- Keeps fingers off the live power terminal of a robot's wire feeder: 36 V, 350 A.
- Datum: the torch plug's axis at the frame's end face; out from the frame, left, up.
- Brass block: 22 mm out, from 19.5 right to 13 left, from 45 below to 16 above.
- Plug: 22 mm neck from 22 to 25 mm out, then a 41 mm shoulder.
- Power screw: 8 right, 36 below, head up to 35 mm out. Its sleeved lead leaves to the right and needs 19 mm of height. A cheek on the frame fills the first 16 mm of that gap.
- Sense wire leaves to the left, 39 below.
- Feed motor's gearbox: begins 24 right, reaches 14 mm out, from 3 below upward.
- A 5 mm hex key comes from above, 11 mm out, 13 right.
- M3 threads in the frame: 18 and 4 right, 54 below.
- Hot, spatter; must not feed a flame. 1,500 a year.

The terminal needs an insulating shell with odd openings, which is a moulding's work. PBT with 30% glass in a V0 grade stands warmth and goes out by itself.

At 1,500 a year the tool must stay simple. Both notches, for lead and sense wire, run out to the open rim, so the core forms them and no slides are needed. On those walls the mould's halves shut on each other, so they have 3 degrees of draft, and the top has the same. The key's hole is drilled after moulding. The wall is 2 mm throughout, with corners of 1 mm inside and 3 mm outside.

The shell is stepped. Round the plug it ends 24.5 mm out, half a millimetre short of the shoulder, with a 23 mm hole for the neck. Below, it goes to 42 mm, which leaves 5 mm over the power screw's head.

The key has a round hole of 7 mm and not a third notch. Behind a slot of 6 to 8 mm, ISO 13857 asks for 20 mm to the live brass; behind a round hole of that width, for 5 mm. So the shell's top lies 22 mm above the plug's axis, which leaves 5.2 mm at the hole's lowest edge; a top at 20 mm would leave 3.2 mm. The top stands 1 mm clear of the frame's upper edge, which no finger passes. The key touches live metal, so it goes in only with the power off.

The sense wire's notch is 6 mm wide at its closed end and 8 mm at the rim. Left open behind the wire, it would let a fingertip reach the live brass, which lies 3 to 4 mm behind the cover's outside. A snap-in plug has no room, for the brass is 2 mm or less from the wall. The frame's designer is therefore asked for a second cheek, which fills the notch as far as the wire: 19 mm out, 5 mm high with its middle 39 below, and from 13.5 to 17 left. No gap is then over 4 mm, for which 2 mm to the brass is enough. The cover must not go into service without this cheek.

A foot below the shell takes the two M3 screws. It meets the shell with a 1 mm radius too, for glass-filled PBT cracks first in a sharp corner. The foot's top is 4 mm narrower on the right, so that this radius runs on flat wall and not into the shell's rounded edge.

CAD program (build123d, mm):

```python
"""Terminal cover. Its notches pass the welding lead and the sense wire, its round hole the key for the torch cable's clamp.

X points out from the frame, Y left and Z up; the brief's datum lies at (114, 0, 70).
"""

import math
from collections import namedtuple
from build123d import *

X, Y, Z = Vector(1, 0, 0), Vector(0, 1, 0), Vector(0, 0, 1)


def spot(place, *at):
    return (place * Pos(*at)).position


def aim(place, way):
    return spot(place, *way) - place.position


class Screws(namedtuple("Screws", "size length grip way points kind", defaults=["ISO4762"])):
    """A set of screws: points lie under the heads, which face way; the thread begins after grip."""

    def on(self, place):
        return self._replace(way=aim(place, self.way), points=[spot(place, *p) for p in self.points])


CLEARANCE = {3: 3.4, 4: 4.5, 5: 5.5, 6: 6.6, 8: 9, 10: 11}
WIRE_Z = 70
FRAME_TO = 114
BLOCK_TO = 136
BLOCK_SLIT = 2
PLUG_CLAMP_SCREW = Screws(6, 20, 10 + BLOCK_SLIT / 2, Z, [((FRAME_TO + BLOCK_TO) / 2, -13, WIRE_Z + 10)])
POWER_AT = Vector(BLOCK_TO, -8, 34)
SENSE_AT = Vector(BLOCK_TO, 8, 31)
HOOD_Y, HOOD_Z, HOOD_T, HOOD_FOOT, HOOD_STEP, HOOD_TO, PLUG_NECK = (-23.5, 17), (22, 92), 2, 10, 47.5, 156, (22, 3)  # the cover over block, lug and screws
HOOD_R, HOOD_DRAFT = HOOD_T / 2, 3  # inside corners; the top and the two notched walls, where the mould's halves shut on each other
KEY_HOLE = 7  # drilled; the brass lies over 5 mm below its mouth, out of a fingertip's reach
HOOD_SCREWS = Screws(3, 8, HOOD_T, X, [(FRAME_TO + HOOD_T, y, 16) for y in (-18, -4)])


def level(z):
    return Plane.XY.offset(z)


def side(y):
    """Sketch plane in X and Z."""
    return Plane.XZ.offset(-y)


def front(x):
    """Sketch plane in Y and Z."""
    return Plane.YZ.offset(x)


def outline(*corners):
    """A polygon through (u, v) or (u, v, corner radius)."""
    face = Face(Wire.make_polygon([c[:2] for c in corners]))
    for u, v, radius in (c for c in corners if len(c) > 2 and c[2] > 0):
        face = face.fillet_2d(radius, [min(face.vertices(), key=lambda p: math.hypot(p.X - u, p.Y - v))])
    return face


def oblong(u0, v0, u1, v1, radius=0):
    return outline((u0, v0, radius), (u1, v0, radius), (u1, v1, radius), (u0, v1, radius))


def ends_of(solid, way):
    flat = [f for f in solid.faces() if f.is_planar and abs(f.normal_at().dot(way)) > 0.9999]
    return sorted(flat, key=lambda f: f.center().dot(way))


def slab(face, way, length, edge=0):
    """A straight extrusion, both rims rounded."""
    solid = Solid.extrude(face, way * length)
    return solid.fillet(edge, [e for f in ends_of(solid, way) for e in f.edges()]) if edge else solid


def rod(d, at, way, length):
    return Solid.make_cylinder(d / 2, length, Plane(at, z_dir=way))


def cut(*solids):
    add(list(solids), mode=Mode.SUBTRACT)


def hood_body(wall):
    """The stepped cover, less the wall; its corners have a radius of half a wall inside, and one wall more outside."""
    (right, left), (low, top) = ((a + wall, b - wall) for a, b in (HOOD_Y, HOOD_Z))
    step, end, shelf = BLOCK_TO + 0.5 + HOOD_T - wall, HOOD_TO - wall, HOOD_STEP - wall
    near, far = ((x - FRAME_TO) * math.tan(math.radians(HOOD_DRAFT)) for x in (step, end))
    profile = outline((FRAME_TO, low), (end, low + 0.5), (end, shelf - 0.4), (step, shelf, HOOD_R + wall), (step, top - near), (FRAME_TO, top))
    plan = outline((FRAME_TO, right), (end, right + far), (end, left - far), (FRAME_TO, left))
    with BuildPart() as body:
        extrude(side(right) * profile, left - right, dir=Y)
        extrude(level(low) * plan, top - low, dir=Z, mode=Mode.INTERSECT)
        plain = ends_of(body.part, X)[0].edges() + body.faces().filter_by(GeomType.CYLINDER).edges().filter_by(Axis.Y)
        fillet([e for e in body.edges() if e not in plain], HOOD_R + HOOD_T - wall)
        if not wall:
            # The foot is narrower at the shell, so that the radius between them stays on the flat
            foot = slab(front(FRAME_TO) * outline((right + 0.5, HOOD_FOOT, 3), (2, HOOD_FOOT, 3), (2, low + 4, 3), (right + 4.5, low + 4, 3), (right + 4.5, low - 2, 1), (right + 0.5, low - 5, 2)), X, HOOD_T)
            add(foot.fillet(HOOD_R, ends_of(foot, X)[-1].edges()))
            fillet([e for e in body.edges() if FRAME_TO + 0.1 < e.center().X < FRAME_TO + HOOD_T + 0.1 and abs(e.center().Z - low) < 0.1], HOOD_R)
    return body.part


def passages(screws):
    return [rod(CLEARANCE[screws.size], p, -screws.way, screws.grip) for p in screws.points]


def notch(middle, width, end):
    return outline((FRAME_TO, middle - width / 2 - 1), (end, middle - width / 2, 1), (end, middle + width / 2, 1), (FRAME_TO, middle + width / 2 + 1))

x, y, _ = PLUG_CLAMP_SCREW.points[0]
with BuildPart() as cover:
    add(hood_body(0))
    cut(hood_body(HOOD_T), rod(PLUG_NECK[0] + 1, (BLOCK_TO, 0, WIRE_Z), X, 2 * HOOD_T), *passages(HOOD_SCREWS))
    cut(slab(side(HOOD_Y[0]) * notch(POWER_AT.Z + 1, 19, HOOD_TO - HOOD_T - 1.5), Y, 3 * HOOD_T))
    cut(slab(side(HOOD_Y[1]) * notch(SENSE_AT.Z, 6, BLOCK_TO + 6), -Y, 2 * HOOD_T))  # a cheek on the frame is to fill it as far as the wire
    cut(rod(KEY_HOLE, (x, y, HOOD_Z[1]), -Z, 2 * HOOD_T))

result = cover.part
```
